Seal the lid of a motor's terminal box against dust and water jets. Installers take the lid off to wire the motor, so the seal must not fall out or get lost.

From the centre of the box: the rim is 87 mm square outside. The opening is an octagon, 80 mm across its flats, with 14 mm cut from each corner and the edges rounded to 4 mm. Four lid screws stand on a 76 mm square, with nothing to seal them. In the corners, more than 50 mm from the centre, lid and box meet metal to metal, and this leaves a gap of 1.6 mm everywhere else.

The box can get hot and oily. 30,000 motors a year, one seal each.

Since the screw holes aren't sealed, the closed line of rubber has to run inside them. That makes the gasket an octagonal frame: 87 mm across, with 16.5 mm cut from each corner, and an opening that matches the box's.

It is about 3.5 mm wide along the sides and 3.2 mm across the corners, where it ends just inside the metal stops. I wouldn't go much narrower, because a thin web stretches and twists when it is laid in place.

The material is 2 mm nitrile sheet, cut on a steel-rule die. The 1.6 mm gap squeezes it by a fifth, whatever the force on the screws. The flat face lets it be glued to the lid, so it comes off and goes back with it.

The model, in CadQuery:

```python
"""Lid gasket."""

import cadquery as cq

BOX_W = 85
BOX_WALL = 3
RIM_W = 87
GASKET_T = 2
LID_GASKET = (RIM_W, 16.5, 2)
BOX_ROOM = (BOX_W - 2 * BOX_WALL + 1, 14, 4)  # width, corner, radius


def octagon(width, corner, radius):
    return (
        cq.Workplane("XY")
        .rect(width, width)
        .extrude(GASKET_T)
        .edges("|Z")
        .chamfer(corner)
        .edges("|Z")
        .fillet(radius)
    )


result = octagon(*LID_GASKET).cut(octagon(*BOX_ROOM))
```
